The raw front edge of a cabinet's side panel, 19 mm thick and 860 mm high, must be covered, and the door's hinges land on it. The finished front stands 6 mm ahead of the panel, which has a central groove 6.2 mm wide and 4.5 deep. From mid-height, hinge leaves 50 mm long, 2 mm thick and as wide as the panel are centred at ±382 mm and must end flush with the front; their 3 mm screws sit 17 mm above and below each centre, on the panel's middle line, and find pilots in the panel. A child on the door pulls a hinge forward with 200 N. The strip fits between the cabinet's top and bottom panels, is knocked by crockery and hands, and is needed 400 times a year.

Solid oak takes knocks that would chip a veneered edge, and matches the veneer beside it. The strip is one moulding sawn to 860 mm: 19 wide and 6 thick, with a tongue 6 wide and 4 long. The tongue lines it up with the panel while the glue sets, and the groove's extra 0.5 mm of depth takes surplus glue.

Two seats, 2 mm deep and 50.6 long, run across the full width and bring the hinge leaves flush. They leave 4 mm of oak in front of the panel.

The four screw holes are 3.2 mm clearance holes through strip and tongue. The thread then bites only in the panel and pulls the strip tight against it, so the 200 N doesn't hang on the glue line. The front edges are broken by 1 mm.

The part in OpenSCAD (millimetres):

```openscad
// Side lipping.

$fn = 96;

LET_IN = 0.6;
EASE = 1; // broken edges
HEIGHT = 1270;
BASE_H = 372;
PANEL = 19;
LIPPING = 6;
TONGUE_T = 6;
TONGUE_L = 4;
INNER_H = HEIGHT - BASE_H - 2 * PANEL;
CLEAR = 3.2;
HINGE_L = 50;
HINGE_Z = [-382, 382];
LEAF = 2;
LEAF_SCREW_Z = [-17, 17];
HINGE_SCREW_Z = [for (z = HINGE_Z, dz = LEAF_SCREW_Z) z + dz];
eps = 0.01;

// Solid strip that hides a panel's front edge, tongued into it.
module make_lipping(length, width = PANEL) {
    w = width / 2;
    t = TONGUE_T / 2;
    tip = LIPPING + TONGUE_L;
    half = [[w - EASE, 0], [w, EASE], [w, LIPPING], [t, LIPPING], [t, tip]];
    other = [for (i = [len(half) - 1 : -1 : 0]) [-half[i].x, half[i].y]];
    linear_extrude(height = length, center = true)
        polygon(concat(half, other));
}

difference() {
    make_lipping(INNER_H);

    // hinge seats
    for (z = HINGE_Z)
        translate([-PANEL / 2 - eps, -eps, z - (HINGE_L + LET_IN) / 2])
            cube([PANEL + 2 * eps, LEAF + eps, HINGE_L + LET_IN]);

    for (z = HINGE_SCREW_Z)
        translate([0, -eps, z])
            rotate([-90, 0, 0])
                cylinder(h = LIPPING + TONGUE_L + 2 * eps, d = CLEAR);
}
```
